At each corner of a small robot's frame, a level board has to be joined to an upright one and come off again for service. The datum is the line where the level board's underside would meet the upright board's inner face, at 90 degrees.
- One M3 screw through each board, both 16 mm from the datum line, with 10 mm washers.
- The upright board stops 10.5 mm short of that line, and the level one 10 mm short.
- Worst load: 4.6 N upward at a wheel, 30 mm outboard of the datum line, all on one corner.
- Room: 25 mm wide, and from the datum 30 mm along the level board and 23.7 mm down the upright one. There a gearmotor, screwed to the upright board, lies below the two brackets at the drive end.
- Users handle it with bare hands; dry indoor use.
- 80,000 a year.

The load bends the level leg most, by up to 4.6 × (30 + 16) ≈ 212 N mm at its screw. A strip 15 mm wide and 1.5 mm thick has 11.8 × 1.5² / 6 = 4.4 mm³ left beside its 3.2 mm hole, so it sees about 48 MPa. Stainless steel 304 carries that easily, and its sheared edges need no plating.

At 80,000 a year a progressive die pierces, notches, bends and parts it. One right-angle bend with a 2.5 mm inside radius forms the shape. It ends 4 mm from the corner, well short of the washer's edge at 11 mm.

Both legs are 23.5 mm long and end in a half circle round the hole. That leaves no corner to catch a hand, and tumbling takes off the burr. The upright leg ends only 0.2 mm above the gearmotor, so it can't be made longer. Both are screwed to the same board and don't move against each other, so a light touch there does no harm.

The part in build123d (millimetres):

```python
"""Bracket. The outer corner is the origin; the legs run along -X and -Z."""

from build123d import *

BRACKET_WIDTH = 15
BRACKET_THICK = 1.5
BRACKET_BEND = 2.5
BRACKET_REACH = 16
M3_HOLE = 3.2

leg, outer_r = BRACKET_REACH + BRACKET_WIDTH / 2, BRACKET_BEND + BRACKET_THICK
with BuildPart() as bracket:
    with BuildSketch(Plane.XZ) as angle:
        Rectangle(leg, leg, align=Align.MAX)
        with Locations((-BRACKET_THICK, -BRACKET_THICK)):
            Rectangle(leg, leg, align=Align.MAX, mode=Mode.SUBTRACT)
        fillet(angle.vertices().sort_by_distance((0, 0))[0], outer_r)
        fillet(angle.vertices().sort_by_distance((-BRACKET_THICK, -BRACKET_THICK))[0], BRACKET_BEND)
    extrude(amount=BRACKET_WIDTH / 2, both=True)
    for plane, turn in ((Plane.XY, 0), (Plane.YZ, 90)):
        with BuildSketch(plane):
            SlotCenterToCenter(2 * BRACKET_REACH, BRACKET_WIDTH, rotation=turn)
            with PolarLocations(BRACKET_REACH, 1, 180 + turn):
                Circle(M3_HOLE / 2, mode=Mode.SUBTRACT)
        extrude(amount=leg, both=True, mode=Mode.INTERSECT)

result = bracket.part
```
